The loom of a controller in a cabinet door, 16 mm thick, has to be held on the door, so that it flexes only between there and the cabinet while the door swings through 107°. Measured from the hinge axis, the inner face of the 1.5 mm steel door and the top of the deck behind it, the loom's centre runs 54.5 mm from the axis and is tied twice: 62 mm behind the face and 25 mm up, where it runs square to the door, and 16 mm behind and 78 mm up, where it runs upward. An earth stud 12 mm across stands 35.5 mm from the axis and 48 mm up, the controller's fixings begin at 70.5 mm, the deck begins 44.5 mm behind the face, and 200 pieces a year carry nothing but the loom.

Both ties lie in one upright plane square to the door, so a single web with a foot can hold them. I cut it from 1.5 mm steel, the door's own thickness, fold it once, weld it on and powder coat it with the door. It is tumbled first, since a sharp edge would wear into the wires.

The web's face is 46.5 mm from the hinge axis, half a loom's thickness from the loom's centre. It stands 76 mm out from the door and is 82 mm high; its lower edge passes 8 mm over the deck. Toward the top it tapers to 34 mm.

Each tie has two 5.5 mm holes 10 mm apart, set across the loom's run: one above the other where it runs square to the door, side by side where it rises. The foot is turned away from the hinge, because the earth stud stands only 3.5 mm from the web on that side.

The part in build123d (millimetres):

```python
"""Loom bracket. x = 0 is the web's face on the loom's side, 46.5 from the hinge axis, and x runs toward the hinge;
y = 0 is the door's inner face, and y runs into the cabinet; z = 0 is the lower edge, 8 over the deck."""

from itertools import pairwise
from build123d import *

UP = (0, 0, 1)
FRONT = (0, -1, 0)
BACK = (0, 1, 0)
RIGHT = (1, 0, 0)
CUT = Mode.SUBTRACT
SKIN = 1.5
BEND_RADII = {SKIN: 2}
LOOM_BRACKET = (76, 82, 18, 34)
DOOR_TIES = [(62, 17, FRONT), (16, 70, UP)]
TIE_HOLE = 5.5


def along(axis, section, start, end, mode=Mode.ADD):
    """Extrudes a section drawn in (y, z), (x, z) or (x, y) along x, y or z."""
    plane, way = {"x": (Plane.YZ.offset(start), RIGHT), "y": (Plane.XZ.offset(-start), BACK), "z": (Plane.XY.offset(start), UP)}[axis]
    extrude(plane * section, amount=end - start, dir=way, mode=mode)


def outline(*corners):
    with BuildSketch() as sketch:
        Polygon(*corners, align=None)
    return sketch.sketch


def circles(d, points=((0, 0),)):
    with BuildSketch() as sketch:
        with Locations(*points):
            Circle(d / 2)
    return sketch.sketch


def folded(t, *corners):
    """The section of sheet folded square at each corner; the metal lies to the left of the way."""
    face, radius = [Vector(*corner) for corner in corners], BEND_RADII.get(t, t)
    lefts = [Vector(UP).cross(b - a).normalized() * t for a, b in pairwise(face)]
    other = [face[0] + lefts[0], *[p + m + n for p, m, n in zip(face[1:], lefts, lefts[1:])], face[-1] + lefts[-1]]
    with BuildSketch() as sketch:
        Polygon(*face, *other[::-1], align=None)
        for p, q, m, n in zip(face[1:], other[1:], lefts, lefts[1:]):
            outer, inner = (p, q) if m.cross(n).Z > 0 else (q, p)
            fillet(sketch.vertices().sort_by_distance(outer)[0], radius + t)
            fillet(sketch.vertices().sort_by_distance(inner)[0], radius)
    return sketch.sketch


reach, high, foot, tip = LOOM_BRACKET
with BuildPart() as part:
    along("z", folded(SKIN, (-foot, 0), (SKIN, 0), (SKIN, reach)), 0, high)
    along("x", outline((reach, tip), (reach, high), (tip, high)), 0, SKIN, CUT)
    along("x", circles(TIE_HOLE, [(y + s * way[2], z + s * way[1]) for y, z, way in DOOR_TIES for s in (-5, 5)]), 0, SKIN, CUT)

result = part.part
```
